A machine bed's steel ladder frame needs a member across each end, four a year, between two 80 mm square long beams whose inner faces are 820 mm apart. It lies level with them under the bed plate's end, which carries about 25 kg of motors and brackets there. A connector shelf hangs on its outward side by M4 screws 100 and 300 mm either side of the middle, 22 mm above the long beams' axis, and takes the push and pull of plugs by hand.

I use the same section as the long beams, 80 × 80 × 4 mm tube in S235, so that top and bottom come level without packing. It is sawn to 820 mm and welded between them.

Strength is no issue. With 250 N at mid-span and no help from the plate, the tube bends by about 0.012 mm.

Welding closes both ends, so a 6 mm vent is drilled in the underside before that. Without it the trapped air would blow through the last weld and build up pressure in stress relief. The four M4 threads for the shelf go straight into the outer wall, where 4 mm of steel gives almost six turns. That is enough for a light shelf and saves welded nuts.

The model, in build123d:

```python
"""End beam."""

from build123d import *

LOW = (Align.CENTER, Align.CENTER, Align.MIN)
BEAM = 80
BEAM_WALL = 4
BEAM_R = 8
BEAM_Y = 450
CROSS_L = 2 * BEAM_Y - BEAM
BEAM_VENT = 6  # under each cross and end beam, which the welds close at both ends
SHELF_SCREW_Y, SHELF_SCREW_Z = (-300, -100, 100, 300), 22
SHELF_HOLES = [(y, SHELF_SCREW_Z) for y in SHELF_SCREW_Y]


def box_tube(size, wall, r, length, plane):
    with BuildPart() as tube:
        with BuildSketch(plane):
            RectangleRounded(size, size, r)
            RectangleRounded(size - 2 * wall, size - 2 * wall, r - wall, mode=Mode.SUBTRACT)
        extrude(amount=length / 2, both=True)
    return tube.part


def make_cross_beam():
    with BuildPart() as beam:
        add(box_tube(BEAM, BEAM_WALL, BEAM_R, CROSS_L, Plane.XZ))
        with Locations((0, 0, -BEAM / 2)):
            Cylinder(BEAM_VENT / 2, BEAM_WALL, align=LOW, mode=Mode.SUBTRACT)
    return beam.part


with BuildPart() as beam:
    add(make_cross_beam())
    with BuildSketch(Plane.YZ.offset(BEAM / 2)):
        with Locations(*SHELF_HOLES):
            Circle(4 / 2)
    extrude(amount=-BEAM_WALL, mode=Mode.SUBTRACT)

result = beam.part
```
